Four of these uprights carry a press station of 850 kg; on an uneven floor two of them may carry it all, 4.2 kN each. Each stands on a 92 mm square foot pad whose top is 66 mm above the floor, and ends at 853 mm, where a 40 mm wide seat bar lies across it under the table. Horizontal rails, 80 mm square, are welded to two neighbouring sides, with their centre lines 84 and 747 mm above the foot pad. The stand is painted and works in a dry hall; 48 are needed a year.

The part is a short column with welded joints at both ends, so a plain length of square tube does the job. I take 80 x 80 mm, the size of the rails, so that their sides lie flush; the leg's rounded edges form grooves for the welds there.

With a 4 mm wall and rounded corners the section is about 1,175 mm². At 4.2 kN that is 3.6 MPa, so strength does not matter; the wide section is there to keep the stand stiff.

S235 welds without preparation. The length is 853 - 66 = 787 mm, sawn square at both ends. The seat bar covers only half of the top, so air escapes there during welding and the leg needs no vent. It has no holes at all, and one cut length fits all four corners.

CAD program (CadQuery, mm):

```python
"""Leg."""

import cadquery as cq

TABLE = 900
TUBE = 80
TUBE_WALL = 4
TUBE_R = 8
LEG_Z = 66
SEAT_T = 12
BASE_T = 35
LEG_TOP = TABLE - BASE_T - SEAT_T


def tube_section():
    inner = (
        cq.Sketch()
        .rect(TUBE - 2 * TUBE_WALL, TUBE - 2 * TUBE_WALL)
        .vertices()
        .fillet(TUBE_R - TUBE_WALL)
        .reset()
    )
    return (
        cq.Sketch()
        .rect(TUBE, TUBE)
        .vertices()
        .fillet(TUBE_R)
        .reset()
        .face(inner, mode="s")
    )


leg = cq.Workplane("XY").placeSketch(tube_section()).extrude(LEG_TOP - LEG_Z)

result = leg
```
